If a robot's shoulder joint runs past its limit, a cushioned bar across the turret must catch it. The bar also ties the turret's two side plates together.

- Side plates: inner faces 96 mm apart, each with a 4.5 mm hole on the bar's axis, open from outside.
- Carries a polyurethane sleeve, 16 mm outside and 44 mm long, centred.
- Two arms can strike at once, about 12 mm to either side of the middle, 34 mm from the joint's axis. Each is driven with up to 23 N m, and moves a 1 kg load on a 200 mm arm at up to 290 degrees a second.
- The bar must not take a set, since the stops protect the arm's reducers and cables.
- Dry, indoors, inside a cover.
- Two in each robot, 400 a year.

Held against the bar by its motor, each arm pushes with 23 / 0.034 = 676 N. Taking the ends as simply supported, the bending moment is 676 x 36 mm = 24.3 N m. In a 10 mm bar that gives 24,300 / 98 = 248 MPa.

A free-cutting stainless steel would be about at its yield there, so the bar is 42CrMo4, quenched and tempered, which has more than twice that strength. An 8 mm bar would see 484 MPa and halve the margin. At 10 mm the sleeve still has 3 mm of polyurethane all round.

An arm that arrives at full speed hits harder than it pushes. Its 1 kg load then moves at 1 m/s and brings 0.5 J. The motor, its pulleys and the reducer's wave generator turn 50 times as fast as the arm, at 2,400 rpm. Their inertia, about 0.00004 kg m2 together, brings another 1.3 J. If the sleeve gives 2 mm, with its force rising evenly, the peak is 2 x (0.5 + 1.3 + 676 x 0.002) / 0.002 = 3,150 N. From both arms at once that makes 3,150 x 36 / 98 = 1,160 MPa, against a yield of about 900 MPa, and the arm's own mass comes on top. So the bar as drawn would take a set from two full-speed strikes.

It must be 12 mm thick, which brings the stress down to 3,150 x 36 / 170 = 670 MPa and leaves a quarter of the yield for the arm's own mass. The sleeve must then be 18 mm outside, to keep its 3 mm of polyurethane, and the turret must make room for it and hold the bar 1 mm further from the arms, so that they stop at the same angle. Before the batch is made, one such bar must be struck that way under full load and come out straight. If it bends, the bar must be thicker still.

The shape is a plain turned cylinder, 96 mm long, blackened against rust. Its square ends set the distance between the side plates. An M4 thread, 10 mm deep, in each end takes a screw from outside. Small 0.3 mm chamfers help the sleeve on.

CAD program (build123d, mm):

```python
"""Stop bar. Ties the cheeks together and carries a buffer."""

import math
from build123d import *

LEAD = 0.3
THREAD_PITCH = {2: 0.4, 2.5: 0.45, 3: 0.5, 4: 0.7, 5: 0.8, 6: 1, 8: 1.25, 12: 1}
CORE = {2: 1.6, 2.5: 2.05, 3: 2.5, 4: 3.3, 5: 4.2, 8: 6.8}
CHEEK_IN = 48
STOP_BAR = 10


def outline(corners):
    """A flat face through corners (x, y) or (x, y, radius)."""
    points = [Vector(c[0], c[1]) for c in corners]
    runs = []
    for k, (corner, here) in enumerate(zip(corners, points)):
        back, on = (points[k - 1] - here).normalized(), (points[(k + 1) % len(points)] - here).normalized()
        radius, half = (corner[2] if len(corner) > 2 else 0), math.radians(back.get_angle(on)) / 2
        reach = radius / math.tan(half)
        runs.append([here + back * reach, here + (back + on).normalized() * (radius / math.sin(half) - radius), here + on * reach] if radius else [here])
    return closed(runs)


def closed(runs):
    edges = []
    for run, following in zip(runs, [*runs[1:], runs[0]]):
        if len(run) == 3:
            edges.append(Edge.make_three_point_arc(*run))
        if (following[0] - run[-1]).length > 1e-6:
            edges.append(Edge.make_line(run[-1], following[0]))
    face = Face(Wire(edges))
    return face if face.normal_at().Z > 0 else -face


def turned(profile, mode=Mode.ADD):
    """Revolves a profile of (radius, z) corners about z, at each location."""
    add(Solid.revolve(Plane.XZ * outline(profile), 360, Axis.Z), mode=mode)


def tapped(size, depth):
    """A blind thread; its core hole is three pitches deeper."""
    floor = -depth - 3 * THREAD_PITCH[size]
    turned([(0, 0), (size / 2, 0), (size / 2, -depth), (CORE[size] / 2, -depth), (CORE[size] / 2, floor), (0, floor)], Mode.SUBTRACT)


r = STOP_BAR / 2
with BuildPart() as part:
    turned([(0, -CHEEK_IN), (r - LEAD, -CHEEK_IN), (r, LEAD - CHEEK_IN), (r, CHEEK_IN - LEAD), (r - LEAD, CHEEK_IN), (0, CHEEK_IN)])
    with Locations(Pos(0, 0, CHEEK_IN), Pos(0, 0, -CHEEK_IN) * Rot(180, 0, 0)):
        tapped(4, 10)

result = part.part
```
